We need 20,000 piston rods a year for a small air cylinder. Measure from the outer tip.

The rod slides in an anodised aluminium collar of 7.975 mm bore and through a nitrile lip seal, at up to 500 mm/s, greased once for life. The seal is pushed over the tip at assembly, already seated in the collar, so a sleeve may fill any spanner flats but not stand out round the rod.

The aluminium piston's front face is at 42.8. The piston is 6.2 long, with a 5.0 mm bore that opens at the back into a 90° countersink of 7.4 mm. No air may pass between the two, and nothing may stand out behind the piston. Air pushes with 201 N; at the outward stop, up to 0.7 kN tries to pull the rod out of the piston.

The customer screws an M4 thread 8 mm into the tip and holds it with a 6 mm spanner. Only the first 3.5 mm stand clear when the rod is in.

A lip seal needs a hard, smooth surface that doesn't rust, so the rod is stainless steel 304 bar, turned at both ends, then ground and polished. At 7.94 mm it has 0.035 mm of play in the collar.

At 42.8 a shoulder takes the push. The spigot behind it is 5.05 mm, 0.05 tight in the piston, and that press fit is also the air seal. Its end has a 3.5 mm hollow, which leaves a thin wall to flare into the countersink. The flared head is 6.8 across and lies 0.3 below the piston's back. If the press fit held nothing, 0.7 kN on the 10.4 mm² neck would be 67 MPa, well under yield.

The tip is drilled 11 mm deep so that a tap can cut 8 mm of full M4. Two flats, 6 across and 3 long, stay outside the body. Their sharp ends would cut the seal's lip. The collar passes with the seal and leaves only 0.0175 mm a side, too little for a wall round the rod, so the sleeve needs two tongues that fill the flats flush with the round while the lip passes. A 30° lead-in helps the seal over the end.

The part in build123d (millimetres):

```python
"""Rod. z = 0 is the tip. With tail_l the spigot is straight and of that length, as it is before its hollow end is flared."""

from math import radians, tan
from build123d import *

STROKE = 30
TRAVEL = STROKE + 0.3  # bumper to bumper, unsqueezed: the stroke is held to +1.0/0
ROD_D = 8
CHAMFER = 0.3
LEAD_ANGLE = 30  # from the axis, where the tip enters the seal and the spigot enters the piston
LEAD_SLOPE = tan(radians(LEAD_ANGLE))
MOUTH_L = 0.5  # length of the lead-in at the tip, and at the spigot's end before it is flared
DRILL_POINT = 140
STOP_Z = 9  # from the body's front face, as is PISTON_Z: the piston's front face stops here at full stroke
PISTON_Z = STOP_Z + TRAVEL
PISTON_L = 6.2
ROD_FIT_D = ROD_D - 0.06  # 0.035 of play is left in the anodised collar
ROD_OUT = 3.5
ROD_L = ROD_OUT + PISTON_Z
FLATS, FLATS_L = 6, 3  # for a 6 mm spanner
ROD_THREAD_D, ROD_PITCH, ROD_THREAD = 4, 0.7, 8  # M4 x 0.7
ROD_DRILL_D = ROD_THREAD_D - ROD_PITCH
ROD_TAP_DEPTH, ROD_DRILL_DEPTH = ROD_THREAD + 1.5, ROD_THREAD + 3
SPIGOT_D, SPIGOT_PRESS = 5, 0.05  # tight in the piston, so that no air passes and the seat shares the piston's blow with the flare
RIVET_D, RIVET_SUNK = 6.8, 0.3  # the spigot's end is flared into a 90 degree countersink, below the piston's back
HOLLOW_D, HOLLOW_DEPTH = 3.5, 2  # that end is drilled, so that it flares under less force than the piston bears
FLARE_D = 5.1  # the hollow's mouth after flaring


def ring_sketch(corners):
    """Half a section through the rod's axis, from (radius, z) corners."""
    with BuildSketch(Plane.XZ) as section:
        Polygon(*corners, align=None)
    return section.sketch


def drill_point(d):
    """From a drill's full diameter to its tip."""
    return d / 2 / tan(radians(DRILL_POINT / 2))


def drill_sketch(d, depth):
    """Half a drilled hole with its point, from z = 0 to depth."""
    return ring_sketch([(0, 0), (d / 2, 0), (d / 2, depth), (0, depth + drill_point(d))])


tail_l = None

spigot, hollow, head_z = (SPIGOT_D + SPIGOT_PRESS) / 2, HOLLOW_D / 2, ROD_L + PISTON_L - RIVET_SUNK
if tail_l:
    tail = [(spigot, ROD_L + tail_l - MOUTH_L), (spigot - MOUTH_L * LEAD_SLOPE, ROD_L + tail_l), (hollow, ROD_L + tail_l)]
else:
    tail = [(spigot, head_z - RIVET_D / 2 + spigot), (RIVET_D / 2, head_z), (FLARE_D / 2, head_z), (hollow, head_z - FLARE_D / 2 + hollow)]
tail += [(hollow, head_z - HOLLOW_DEPTH), (0, head_z - HOLLOW_DEPTH - drill_point(HOLLOW_D))]
with BuildPart() as rod:
    revolve(ring_sketch([
        (0, 0), (ROD_FIT_D / 2 - MOUTH_L * LEAD_SLOPE, 0), (ROD_FIT_D / 2, MOUTH_L), (ROD_FIT_D / 2, ROD_L), (spigot, ROD_L), *tail]), Axis.Z)
    revolve(drill_sketch(ROD_DRILL_D, ROD_DRILL_DEPTH), Axis.Z, mode=Mode.SUBTRACT)
    with Locations(Plane.XY.reverse()):
        CounterSinkHole(ROD_THREAD_D / 2, ROD_THREAD_D / 2 + CHAMFER, ROD_TAP_DEPTH, 90)
    with BuildSketch(), GridLocations(FLATS + ROD_D, 0, 2, 1):
        Rectangle(ROD_D, ROD_D)
    extrude(amount=FLATS_L, mode=Mode.SUBTRACT)

result = rod.part
```
